The body of an outdoor rover has a sloping cut at its right rear corner (right as seen from in front of the rover), which this panel closes against rain and knocks. Measure x from the middle, y rearward and z from the ground. The tail sheet's outer face is at y = 292 and the side sheet's at x = 240, both 2 mm thick. The cut's edge on the tail runs from (222, 292, 233) to (143, 292, 295), and on the side from (240, 271, 233) to (240, 163, 306). From z = 295 the tail slopes forward to the roof, and the cut's edge on this sloping top runs from (143, 292, 295) to (193, 160, 345). The roof meets it near z = 345, and roof and side close the cut from there down to (240, 163, 306). Below z = 233 the corner is upright, down to z = 200. Tail and side have M4 screw holes about 12 mm from the first two edges, two and three of them, and the tail must come off often. 25 a year.

A curved corner would need a forming tool, which 25 pieces can't pay for, so the panel is a flat facet with four straight bends. It is 2 mm 5052-H32, laser-cut, folded and powder coated.

The main facet fills the sloping cut up to the roof. At z = 233 it bends into a short upright face that runs down to z = 200. Its edges along the tail's back and along the side carry flanges 22 mm wide, set one sheet thickness inward, so that they lie behind the tail and the side. The outer faces then meet at a narrow seam, and water that enters it lands on a lap and not straight inside.

The longest edge, 150 mm along the tail's sloping top, has a flange too, one sheet thickness under the tail's top. Without it, rain falls straight in through a gap of about 0.3 mm. The flange is 10 mm wide, and 6 mm of that lie under the tail; the rest is the floor of a groove about 4 mm wide between facet and tail. At 12 mm it would clear the gutter under the roof by only 0.3 mm when the roof is lowered in; at 10 mm it clears it by almost 2 mm. With the tail off, the battery still lifts out past the flange with about 5 mm to spare, but the strap over the battery has to come out one end first. The flange stops about 6 mm short of each end of the seam, and the two holes left there, some 6 x 5 mm, must be filled with sealant.

The other seams have no lap. The facet drains towards the tail's back and the side, where the flanges hang behind the sheets, so water can run down a dry lap and drip inside. All seams, lapped or not, therefore need a bead of sealant, left to set on this panel before the tail goes on.

The flanges have five 5.4 mm holes for M4 clinch nuts, two behind the tail and three behind the side. Fixed threads matter here: the tail can be removed from outside with nobody holding a nut behind it.

The part in CadQuery (millimetres):

```python
"""Rear corner right."""

import math
import cadquery as cq

LIP_TOP = 215
SHEET_T, SHEET_BEND, SEAM = 2, 2, 0.15
SHELL_X, SHELL_Y, ROOF_Z = 240, 292, 345
SEAM_Z = 200
CREASE_Z = 233
SIDE_TOP = 306
LEDGE_Z = 313
NOSE_X = 222
SIDE_Y = 271
LEDGE_X = 233
ROOF_X = 197
STEP_X = 210
KNEE_Z = 295
ROOF_Y = 160
SIDE_TOP_Y = 163
STEP_Y = 118
LAP = 22  # the corners' flanges under nose, tail and sides
TOP_LAP = 10  # the flange under the tail's sloping top; the roof's gutter and the battery must pass it
CLINCH_HOLE = 5.4
X, Y, Z = cq.Vector(1, 0, 0), cq.Vector(0, 1, 0), cq.Vector(0, 0, 1)


def flat(normal, point):
    """A plane as (outward normal, distance from the origin)."""
    normal = normal.normalized()
    return normal, normal.dot(cq.Vector(point))


def through(a, b, c):
    a, b, c = cq.Vector(a), cq.Vector(b), cq.Vector(c)
    normal = (b - a).cross(c - a)
    return flat(normal if normal.dot(a - Z * CREASE_Z) > 0 else normal * -1, a)


def inset(plane, depth=SHEET_T):
    return plane[0], plane[1] - depth


def butt(face, other):
    """Where a facet on one plane ends so that it meets the other's edge in an open seam."""
    cos = face[0].dot(other[0])
    return inset(other, SHEET_T * (1 - cos) + SEAM * math.sqrt(1 - cos * cos))


def meet(p, q, r):
    total = q[0].cross(r[0]) * p[1] + r[0].cross(p[0]) * q[1] + p[0].cross(q[0]) * r[1]
    return total * (1 / p[0].dot(q[0].cross(r[0])))


def facet(face, *borders):
    """The corners of the facet on a plane, bounded in turn by other planes."""
    return [meet(face, a, b) for a, b in zip(borders, borders[1:] + borders[:1])]


def clipped(points, normal, limit):
    kept = []
    for a, b in zip(points, points[1:] + points[:1]):
        da, db = normal.dot(a) - limit, normal.dot(b) - limit
        if da <= 0:
            kept.append(a)
        if da * db < 0:
            kept.append(a + (b - a) * (da / (da - db)))
    return kept


def across(points, at, along):
    way = sum(points, cq.Vector()) * (1 / len(points)) - at
    return (way - along * way.dot(along)).normalized()


def polygon(points):
    return cq.Face.makeFromWires(cq.Wire.makePolygon(points, close=True))


def bent_sheet(normal, base, *flanges):
    """A bent sheet: a base facet with its outward normal, and flanges that each share an edge with it and fold inward.
    The corners lie on the sheet's outside, as if the bends were sharp."""
    outside = SHEET_BEND + SHEET_T
    trimmed, bends, solids = base, [], []
    for points in flanges:
        at, end = [p for p in points if abs(normal.dot(p - base[0])) < 1e-4]
        along = (end - at).normalized()
        out, away = across(base, at, along) * -1, across(points, at, along)
        angle = math.atan2(-away.dot(normal), away.dot(out))
        setback = outside * math.tan(angle / 2)
        trimmed = clipped(trimmed, out, out.dot(at) - setback)
        flange = clipped(points, away * -1, -away.dot(at) - setback)
        flange_normal = normal * math.cos(angle) + out * math.sin(angle)
        solids.append(cq.Solid.extrudeLinear(polygon(flange), flange_normal * -SHEET_T))
        bends.append((at, along, out, away, angle, setback, flange))

    for at, along, out, away, angle, setback, flange in bends:
        spans = [
            [along.dot(p - at) for p in points if abs(way.dot(p - at) + setback) < 1e-4]
            for points, way in ((trimmed, out), (flange, away * -1))
        ]
        a, b = [at + along * s - out * setback for s in (max(map(min, spans)), min(map(max, spans)))]
        edge = polygon([a, b, b - normal * SHEET_T, a - normal * SHEET_T])
        centre = a - normal * outside
        solids.append(cq.Solid.revolve(edge, math.degrees(angle), centre, centre + normal.cross(out)))

    body = cq.Solid.extrudeLinear(polygon(trimmed), normal * -SHEET_T)
    return cq.Workplane(obj=body.fuse(*solids, tol=1e-4).clean())


def at_x(x):
    return flat(X, X * x)


def at_y(y):
    return flat(Y, Y * y)


def at_z(z):
    return flat(Z, Z * z)


SIDE, ROOF, LEDGE = at_x(SHELL_X), at_z(ROOF_Z), at_z(LEDGE_Z)
BEVEL = through((SHELL_X, 0, SIDE_TOP), (SHELL_X, 1, SIDE_TOP), (LEDGE_X, 0, LEDGE_Z))
ROOF_FLANGE = inset(LEDGE, -SHEET_T)
STEP = through((ROOF_X, 0, ROOF_Z), (ROOF_X, 1, ROOF_Z), (STEP_X, 0, LEDGE_Z + SHEET_T))
WALL = at_y(SHELL_Y)
SLOPE = through((0, SHELL_Y, KNEE_Z), (1, SHELL_Y, KNEE_Z), (0, ROOF_Y, ROOF_Z))
UPRIGHT = through((NOSE_X, SHELL_Y, 0), (NOSE_X, SHELL_Y, 1), (SHELL_X, SIDE_Y, 0))
CORNER = through((NOSE_X, SHELL_Y, CREASE_Z), (SHELL_X, SIDE_Y, CREASE_Z), (SHELL_X, SIDE_TOP_Y, SIDE_TOP))
GUSSET = through(meet(CORNER, ROOF, SLOPE), (ROOF_X, STEP_Y, ROOF_Z), meet(CORNER, STEP, ROOF_FLANGE))


def under_edge(face, along, below):
    """A place on a wall or side, so far along the corner's slanted edge from its foot, and so far from that edge."""
    foot = meet(face, CORNER, at_z(CREASE_Z))
    up = (meet(face, CORNER, at_z(SIDE_TOP)) - foot).normalized()
    inward = face[0].cross(up)
    return foot + up * along + inward * math.copysign(below, -inward.z)


def laps():
    """The screws through wall and side into the corner's flanges, as (face, place)."""
    wall, side = [
        (meet(face, CORNER, at_z(top)) - meet(face, CORNER, at_z(CREASE_Z))).Length
        for face, top in ((WALL, KNEE_Z), (SIDE, SIDE_TOP))
    ]
    return [(WALL, under_edge(WALL, s, 11.5)) for s in (4, wall - 4)] + [
        (SIDE, under_edge(SIDE, s, 12)) for s in (4, side / 2, side - 4)
    ]


def corner_sheet():
    face, wall, side, slope = CORNER, inset(WALL), inset(SIDE), inset(SLOPE)
    seams = [butt(face, other) for other in (BEVEL, LEDGE, GUSSET)]
    wall_edge, side_edge, slope_edge = [
        inset(face, width * face[0].cross(lap[0]).Length)
        for lap, width in ((wall, LAP), (side, LAP), (slope, TOP_LAP))
    ]
    return bent_sheet(
        face[0],
        facet(face, wall, UPRIGHT, side, *seams, slope),
        facet(UPRIGHT, face, butt(UPRIGHT, SIDE), at_z(SEAM_Z), butt(UPRIGHT, WALL)),
        facet(wall, face, at_x(NOSE_X - 3), at_z(LIP_TOP + 4), wall_edge, at_z(KNEE_Z - 2)),
        facet(side, face, at_y(SIDE_Y - 3), side_edge, at_z(SIDE_TOP - 2)),
        facet(slope, face, at_z(KNEE_Z), slope_edge, at_z(ROOF_Z - 4)),  # it ends short of the wall's flange and of the roof
    )


corner = corner_sheet()
for (normal, _), place in laps():
    plane = cq.Plane(origin=place - normal * SHEET_T, normal=normal)
    corner = corner.cut(cq.Workplane(plane).circle(CLINCH_HOLE / 2).extrude(-SHEET_T))

result = corner
```
